Three motor leads, each 3.5 mm across, enter the inner end of an aluminium tube of 35 mm outside and 31 mm bore. Inside, they turn into a stretched coil that always pulls them further in. We need a piece that holds them at the tube's end, so that the pull never reaches their plugs.

The leads run side by side in a triangle, each centre 2.4 mm from the tube's axis. They already have their plugs on when the piece is fitted. A sliding part inside the tube comes to within 4.8 mm of the end. Outside, stay within 36 mm diameter and 3 mm of the end, as other tubes finish close by and a rubber grommet hangs 18 mm above the axis. The place is dry but shakes with the motors. Yearly need: 400.

The piece must grip both tube and leads, go on over finished leads, and not be pulled through. Moulded EPDM does all three by its own stretch.

A plug of 31.2 mm sits in the 31 mm bore with 0.1 mm of squeeze a side. It is 4 mm long, which leaves 0.8 mm to the sliding part. A 35 mm flange, 1.5 mm thick, lies against the tube's end and takes the coil's pull.

The leads share one opening with three lobes. Each lobe is 3 mm across for a 3.5 mm lead, so the rubber bites on the insulation. A 0.8 mm slit runs from the opening to the rim. The piece is bent open there, laid round the leads and pushed in, and the bore then keeps the slit shut. A 0.8 mm chamfer starts the plug.

CAD program (CadQuery, mm):

```python
"""Wire grip. Anchors the coiled lead in the guide tube's mouth; it opens at the slit to go round the wires."""

import math
import cadquery as cq

SLEEVE_D = 35
WIRE_HOLE = 3
GRIP_D, GRIP_L, GRIP_FLANGE, GRIP_SLIT, TREFOIL_R = 31.2, 4, 1.5, 0.8, 2.4


def turned(x, y, degrees):
    c, s = math.cos(math.radians(degrees)), math.sin(math.radians(degrees))
    return (x * c - y * s, x * s + y * c)


TREFOIL = [turned(TREFOIL_R, 0, a) for a in (210, 90, 330)]  # y, z of an arm's three wires

flange = cq.Workplane("YZ").circle(SLEEVE_D / 2).extrude(-GRIP_FLANGE)
grip = (
    cq.Workplane("YZ")
    .circle(GRIP_D / 2)
    .extrude(GRIP_L)
    .union(flange)
    .faces(">X")
    .edges()
    .chamfer(0.8)
)

opening = (
    cq.Sketch()
    .circle(WIRE_HOLE / 2)
    .push(TREFOIL)
    .circle(WIRE_HOLE / 2)
    .reset()
    .push([(0, -SLEEVE_D / 2)])
    .rect(GRIP_SLIT, SLEEVE_D)
    .reset()
    .clean()
)

result = grip.cut(cq.Workplane("YZ").placeSketch(opening).extrude(GRIP_L, both=True))
```
